Seal wanted between a cast connector housing and its steel back plate, on the fixed base of a robot.

The housing's rim is 280 × 146 mm outside with 14 mm corners, and 254 × 120 mm inside with 10 mm corners. Measured from its centre, eight M5 screws pass through the rim at (±105, ±66.5), (0, ±66.5) and (±133.5, 0). Each screw tightens on a steel ring, 8 mm in diameter and 1.6 mm thick, which sets the gap between rim and plate.

The joint must keep out coolant splash and dust to IP54, and it is opened for service. Quantity: 400 a year.

The steel rings fix the gap at 1.6 mm, so the free thickness decides the squeeze. A 2 mm sheet is pressed by 0.4 mm, or 20%. That closes the joint without bowing the plate between screws, and the rubber can't be crushed by overtightening.

NBR stands up to oil and coolant. The gasket is one flat frame, cut in a single stroke on a steel-rule die.

It covers the whole 13 mm rim, and its corners follow the casting's. The eight holes are 8.2 mm, so they slip over the rings. That leaves 2.4 mm of rubber on each side of a hole, which is the narrowest part of the seal. A wider hole would only thin it further.

The model, in CadQuery:

```python
"""Box gasket."""

import cadquery as cq

BOX_HALF = 140
BOX_FROM = 30
BOX_TO = 176
BOX_RIM = 13
BOX_HEIGHT = BOX_TO - BOX_FROM
GASKET = 1.6  # as squeezed
PANEL_LIMITER = (5.3, 8, GASKET)
PANEL_HOLES = [*[(u, way * (BOX_HEIGHT - BOX_RIM) / 2) for u in (-105, 0, 105) for way in (-1, 1)],
               *[(way * (BOX_HALF - BOX_RIM / 2), 0) for way in (-1, 1)]]
THICKNESS = 2


def rectangle(width, height, radius):
    """A flat piece on z = 0 with rounded corners."""
    return (
        cq.Workplane("XY")
        .box(width, height, THICKNESS, centered=(True, True, False))
        .edges("|Z")
        .fillet(radius)
    )


window = rectangle(2 * (BOX_HALF - BOX_RIM), BOX_HEIGHT - 2 * BOX_RIM, 10)

result = (
    rectangle(2 * BOX_HALF, BOX_HEIGHT, 14)
    .cut(window)
    .faces(">Z")
    .workplane(origin=(0, 0, 0))
    .pushPoints(PANEL_HOLES)
    .hole(PANEL_LIMITER[1] + 0.2)
)
```
